A waiter robot holds its tray on two rigid arms, and this is the upright member of one of them, between shoulder and elbow. The datum is the elbow, where its axis meets that of the forearm, a 25 x 25 x 2 mm steel tube that runs forward at a right angle. On each side a 2 mm steel plate is welded across the joint of the two tubes, up to 42 mm above the datum, and relieves its inside corner. At the top it joins the outboard face of a 6 mm steel plate that spans 216 to 316 mm above the datum. The plate's two M8 cap screws, with heads 13 mm across, lie at 278 mm and must stay free for a key. Two thin cables enter from above and run down into the forearm. A plastic cover is screwed on from behind at 78 and 178 mm; near the top it leaves 19 mm outboard of the axis. In the worst case one arm carries the whole 15 kg, 371 mm ahead: 55 N m. Yearly need: 240.

The cables want a hollow member and the forearm is 25 mm square tube, so the same tube in mild steel serves here. Both ends then match at a 45° mitre, which keeps the passage open round the corner and gives a weld on all four sides. Half its width, 12.5 mm, fits the 19 mm that the cover leaves.

The tube ends 258 mm above the datum. It overlaps the shoulder plate by 42 mm for welding and stops 13.5 mm below the screw heads. Its open top takes the cables.

Two 2.8 mm holes in the rear wall take the cover's tapping screws. Above the elbow's side plates they make the weakest section, with a modulus of about 1,090 mm³ after the rounded corners. There 55 N m gives 50 MPa, about a fifth of the yield.

Sawing, drilling and deburring are the only work before welding, as the cables are drawn past the cut edges; the arm is coated afterwards.

The model, in FreeCAD:

```python
"""Upper tube. Mitred at the elbow, which is its origin."""

import FreeCAD as App
import Part
from FreeCAD import Vector

SHOULDER_Z = 1110
FOREARM_Z = 832
PILOT = {2.9: 2.3, 3.5: 2.8}  # for tapping screws
TUBE_T = 2
TUBE_R = 4
ARM_TUBE = 25
ARM_TOP = SHOULDER_Z - 20
UPPER_SCREW_ZS = (910, 1010)


def rod(d, start, end):
    run = end - start
    return Part.makeCylinder(d / 2, run.Length, start, run)


def rounded_bar(w, h, r, z, length):
    bar = Part.makeBox(w, h, length, Vector(-w / 2, -h / 2, z))
    return bar.makeFillet(r, [e for e in bar.Edges if abs(e.Length - length) < 1e-6])


def box_section(w, h, wall, r, z, length):
    outer = rounded_bar(w, h, r, z, length)
    return outer.cut(rounded_bar(w - 2 * wall, h - 2 * wall, r - wall, z, length))


tube = box_section(ARM_TUBE, ARM_TUBE, TUBE_T, TUBE_R, -ARM_TUBE, ARM_TOP - FOREARM_Z + ARM_TUBE)

# the mitre takes everything below the plane y + z = 0
m = 2 * ARM_TUBE
corners = [Vector(-m, -m, m), Vector(-m, m, -m), Vector(-m, -m, -m), Vector(-m, -m, m)]
tube = tube.cut(Part.Face(Part.makePolygon(corners)).extrude(Vector(2 * m, 0, 0)))

for z in UPPER_SCREW_ZS:
    tube = tube.cut(rod(PILOT[3.5], Vector(0, 0, z - FOREARM_Z), Vector(0, ARM_TUBE, z - FOREARM_Z)))

result = tube
Part.show(result)
```
